Two angular-contact bearings, 28 mm outside, hold a 16 mm ball screw in its housing, and this cap must keep their outer rings in place against thrust of about 1,100 N. The bearings' end face is the datum and stands 0.4 mm proud of the housing, which is 48 mm wide and has four M3 threads on a 35 mm circle, level and upright. At the end of travel the ball nut's flange stops 11 mm from the datum, with four screw heads on a 38 mm circle at 45° that come to 6 mm. The yearly number is 180.

The cap has to press only on the outer rings, and it has 6 mm of room. I turn it from 6061-T6 bar, face both sides so that it clamps squarely, and drill it in a jig.

The bore is 24 mm. It laps the outer rings by 2 mm all round and clears the 16 mm screw by 4 mm. The outside is 42 mm, inside the housing's width. Because the bearings stand proud, the cap meets them before the housing and always clamps.

At 4 mm thick it stays 2 mm short of the nut's screw heads. Its own M3 heads reach 7 mm, but lie between those on the nut. A total clamping force of 2,000 N, well over the thrust, acts 4.5 mm inside the screw circle. Across a screw hole the ring then sees 2,000 x 4.5 / 2π / 14.9 mm³ = 96 MPa, about a third of the alloy's yield. For that, each screw must be tightened to only 0.2 x 3 mm x 500 N = 0.3 N m. So light a pull won't keep it from shaking loose, so it is set with medium threadlocker. At the 1.2 N m that is usual for M3, the four would pull about 8,000 N and the ring would see 384 MPa, over its yield of 276 MPa, and bend for good.

The model, in FreeCAD:

```python
"""Bearing cap."""

import FreeCAD as App
import Part
from FreeCAD import Vector

CLEAR = {3: 3.4, 4: 4.5, 5: 5.5, 6: 6.6, 8: 9, 16: 17.5}
CAP_D, CAP_T, CAP_BORE, CAP_CIRCLE = 42, 4, 24, 35
CAP_SCREWS = [
    Vector(-CAP_CIRCLE / 2, 0, 0),
    Vector(CAP_CIRCLE / 2, 0, 0),
    Vector(0, -CAP_CIRCLE / 2, 0),
    Vector(0, CAP_CIRCLE / 2, 0),
]

cap = Part.makeCylinder(CAP_D / 2, CAP_T)
bore = Part.makeCylinder(CAP_BORE / 2, CAP_T)
screws = [Part.makeCylinder(CLEAR[3] / 2, CAP_T, p) for p in CAP_SCREWS]

result = cap.cut([bore, *screws])
Part.show(result)
```
